Under each arm of a toy quadcopter a light shows the pilot which way the craft points, and this piece covers the 3 mm LED and holds it. It drops from inside into a 6.1 mm round hole; with the shoulder at the hole's upper end as z = 0, the ring round the hole is 7.8 mm across and the arm's outer skin is at z = -2.3. The LED points down, 4.15 mm long below its 3.8 mm flange, and the light should be seen from the side as well as from below, so the piece may stand out to z = -5; 400,000 a year, handled by children and knocked on landing.

It must be clear and take knocks, so it is injection moulded in polycarbonate. A dome reaches z = -4.6, which is 2.3 mm outside the skin, so light also leaves sideways.

The 6 mm barrel leaves 0.05 mm a side for glue at the shoulder, and 0.07 mm at its lower end. A flange 7.6 mm across and 1.05 mm thick rests on the shoulder, so the lens can't be pushed out downward and its depth needs no gauge.

The LED goes into a 3.1 mm bore from above until its own flange rests on the lens. It is 0.05 mm a side loose there, and 0.07 mm at the mouth, so a drop of glue keeps it from slipping out upward. The bore narrows to follow the LED's dome and ends 0.25 mm beyond it, which leaves 1.25 mm of plastic at the tip. A 0.3 mm lead-in helps hand assembly. Nothing undercuts along the axis, so a plain two-part mould makes it, gated at the flange's edge, out of the light. Drawn straight, over 2 and 2.4 mm, the barrel and the bore would scuff and stick in the mould. So both have at least 0.5 degrees of draft, which takes 0.02 mm a side off the barrel's lower end and adds as much at the bore's mouth. The flange's edge is only 1.05 mm high and stays straight.

The part in CadQuery (millimetres):

```python
"""Lamp lens. A clear dome that is glued into the arm and holds a 3 mm LED. The hole's shoulder lies at z = 85 here, and the dome points down."""

import cadquery as cq

LEAD_IN = 0.3
LAMP_D = 6
LAMP_TIP = 80.4
LAMP_SEAT = 85
LAMP_FLANGE = 1.05
DRAFT = 0.021  # a side, over the length of barrel and bore: at least 0.5 degrees

top = LAMP_SEAT + LAMP_FLANGE
lens = (
    cq.Workplane("XZ")
    .moveTo(0, LAMP_TIP)
    .threePointArc((1.9, LAMP_TIP + 0.65), (LAMP_D / 2 - 0.05, LAMP_TIP + 2.2))
    .lineTo(LAMP_D / 2 - DRAFT, LAMP_TIP + 2.6)
    .lineTo(LAMP_D / 2, LAMP_SEAT)
    .lineTo(LAMP_D / 2 + 0.8, LAMP_SEAT)
    .lineTo(LAMP_D / 2 + 0.8, top)
    .lineTo(1.7, top)
    .lineTo(1.55 + DRAFT, top - LEAD_IN)
    .lineTo(1.55, top - 2.7)
    .lineTo(1.25, top - 3.9)
    .lineTo(0.6, top - 4.4)
    .lineTo(0, top - 4.4)
    .close()
    .revolve(360, (0, 0, 0), (0, 1, 0))
)

result = lens
```
